- Leading part of a sliding safety door, with the guard lock and an emergency stop.
- Datum: leading edge and lower edge. Height available: 1788 mm, between the heads of the lower and upper tracks.
- A second panel joins 1000 mm from the leading edge, with M5 nuts 190, 890 and 1590 mm up.
- Roller cassettes, 90 mm wide, sit in the upper and lower corners 60 mm from the leading edge, with M6 threads at 40 mm pitch, 35 mm from the top and bottom edges.
- Two 50 mm high tubes are welded across the back, 130 and 1685 mm up.
- The lock's 30 x 6 mm tongue enters the leading edge 1630 mm up; the lock's M5 threads are 60 and 160 mm lower. It holds 2.5 kN.
- The second panel's nuts, the tongue and the lock's threads all lie 22.5 mm behind the door's outer face.
- Controls with 22 mm stems: 60 mm in, 1230 mm up; 70 mm in, 1624 mm up.
- 12 a year.

A door this size must stay flat and be light enough to push, so it is a folded tray: 2 mm DC01, 1000 x 1780 mm and 45 mm deep. The upright edges have a further 14 mm lip, which stiffens them and gives the cross tubes a face to be welded to.

The top and bottom flanges stop 125 mm short of the corners. The roller cassettes reach 105 mm in from the edge and so pass freely.

The lock sits inside the leading flange, behind a 40 x 14 mm slot that leaves the tongue at least 4 mm all round. Pulling the doors apart presses the lock against the sheet, so its two M5 screws don't carry the 2.5 kN. Two 22.5 mm holes take the controls. All holes are cut flat, before folding.

The part in FreeCAD (millimetres):

```python
"""Lock panel.

The origin is the middle of the outer face: the leading edge is x = 500, the lower edge is y = -890, and z runs to the back.
LOCK_Z and the heights in DOOR_LEVER and DOOR_STOP_BUTTON count from the floor, 20 mm below the lower edge.
"""

import math

import FreeCAD as App
import Part
from FreeCAD import Vector

RIGHT = Vector(1, 0, 0)
BACK = Vector(0, 1, 0)
UP = Vector(0, 0, 1)


def row(count, pitch):
    return [(i - (count - 1) / 2) * pitch for i in range(count)]


def grid(xs, ys):
    return [(x, y) for x in xs for y in ys]


def rectangle(w, l):
    return [(w / 2, l / 2), (-w / 2, l / 2), (-w / 2, -l / 2), (w / 2, -l / 2)]


CLEAR = {3: 3.4, 4: 4.5, 5: 5.5, 6: 6.6, 8: 9, 10: 11, 12: 13.5, 16: 17.5, 20: 22, 24: 26}
BUTTON_HOLE = 22.5  # IEC 60947-5-1 panel hole
SHEET = 2
DOOR_D = 45
DOOR_Z0 = 20
DOOR_H = 1780
DOOR_LEAD = 1000
DOOR_MID = DOOR_Z0 + DOOR_H / 2
RUNNER_IN = 60
RUNNER_UP = 35
RUNNER_SCREW_XS = row(2, 40)
DOOR_BOLT_ZS = row(3, 700)
DOOR_LIP = 14
DOOR_LEVER = (60, 1250)
DOOR_STOP_BUTTON = (70, 1644)
LOCK_Z = 1650
LOCK_SLOT = (40, 14)
LOCK_SCREWS = grid((-60, -160), [0])


def at(x=0, y=0, z=0, up=UP):
    """A place whose z axis points along up."""
    along = BACK if abs(up.x) > 0.9 else RIGHT
    return App.Placement(Vector(x, y, z), App.Rotation(along, up.cross(along), up, "ZXY"))


def holes(d, spots, face):
    """Cutters for holes through the sheet, sunk into a face (a place)."""
    down = face.Rotation.multVec(Vector(0, 0, -1))
    return [Part.makeCylinder(d / 2, SHEET, face.multVec(Vector(x, y, 0)), down) for x, y in spots]


def outline(points):
    """A face through points; a third number rounds that corner."""
    corners = [Vector(p[0], p[1], 0) for p in points]
    bends = []
    for i, p in enumerate(points):
        corner = corners[i]
        if len(p) < 3:
            bends.append((corner, None, corner))
            continue
        r = p[2]
        a = (corners[i - 1] - corner).normalize()
        b = (corners[(i + 1) % len(corners)] - corner).normalize()
        half = a.getAngle(b) / 2
        reach = r / math.tan(half)
        middle = corner + (a + b).normalize() * (r / math.sin(half) - r)
        bends.append((corner + a * reach, middle, corner + b * reach))
    edges = []
    for i, (start, middle, end) in enumerate(bends):
        edges.append(Part.LineSegment(bends[i - 1][2], start).toShape())
        if middle is not None:
            edges.append(Part.Arc(start, middle, end).toShape())
    return Part.Face(Part.Wire(edges))


def shifted(points, by):
    """A polyline moved to its left."""
    points = [Vector(x, y, 0) for x, y in points]
    normals = [UP.cross((b - a).normalize()) for a, b in zip(points, points[1:])]
    pairs = zip(normals[:1] + normals, normals + normals[-1:])
    moved = [p + (m + n) * (by / (1 + m.dot(n))) for p, (m, n) in zip(points, pairs)]
    return [(p.x, p.y) for p in moved]


def folded(points, t):
    """The section of a sheet folded to the left: its outer face runs through points, and the metal lies to their left."""
    faces = []
    for side, r in ((points, 2 * t), (shifted(points, t), t)):
        faces.append([side[0], *[(x, y, r) for x, y in side[1:-1]], side[-1]])
    return outline(faces[0] + faces[1][::-1])


def channel(width, height, t, lip=0):
    """With a lip, both edges are folded inward."""
    half = [(width / 2, 0), (width / 2, height)] + [(width / 2 - lip, height)] * (lip > 0)
    return folded([(-x, y) for x, y in half[::-1]] + half, t)


def tray(width, length, depth, t, open_corner=0, lip=0):
    """A sheet with four flanges folded up and relieved corners."""
    relief = 2 * t + 1
    y = length / 2 - relief
    x = width / 2 - relief - open_corner
    sides = channel(width, depth, t, lip).extrude(Vector(0, 0, 2 * y))
    ends = channel(length, depth, t).extrude(Vector(0, 0, 2 * x))
    sides = sides.transformed(at(0, y, 0, -BACK).toMatrix())
    ends = ends.transformed(at(-x, 0, 0, RIGHT).toMatrix())
    return sides.fuse(ends).removeSplitter()


def door_panel(width, hand, bolt_hole):
    """hand is the way along x to the edge that is bolted to the other panel."""
    panel = tray(width, DOOR_H, DOOR_D, SHEET, 2 * RUNNER_IN, DOOR_LIP)
    cutters = holes(bolt_hole, grid(DOOR_BOLT_ZS, [0]), at(hand * width / 2, 0, DOOR_D / 2, RIGHT * hand))
    middle = -hand * (width / 2 - RUNNER_IN)
    cutters += holes(CLEAR[6], grid([middle + x for x in RUNNER_SCREW_XS], row(2, DOOR_H - 2 * RUNNER_UP)), at(z=SHEET))
    return panel.cut(cutters)


def lead_panel(hand, screws):
    """The panel at a door's leading edge, with the slot for the lock's tongue."""
    edge = at(-hand * DOOR_LEAD / 2, LOCK_Z - DOOR_MID, DOOR_D / 2, RIGHT * -hand)
    panel = door_panel(DOOR_LEAD, hand, CLEAR[5])
    slot = outline([(*p, 3) for p in rectangle(*LOCK_SLOT)]).extrude(Vector(0, 0, -SHEET))
    return panel.cut([slot.transformed(edge.toMatrix())] + holes(CLEAR[5], screws, edge))


part = lead_panel(-1, LOCK_SCREWS)
part = part.cut(holes(BUTTON_HOLE, [(DOOR_LEAD / 2 - x, z - DOOR_MID) for x, z in (DOOR_LEVER, DOOR_STOP_BUTTON)], at(z=SHEET)))

result = part
Part.show(result)
```
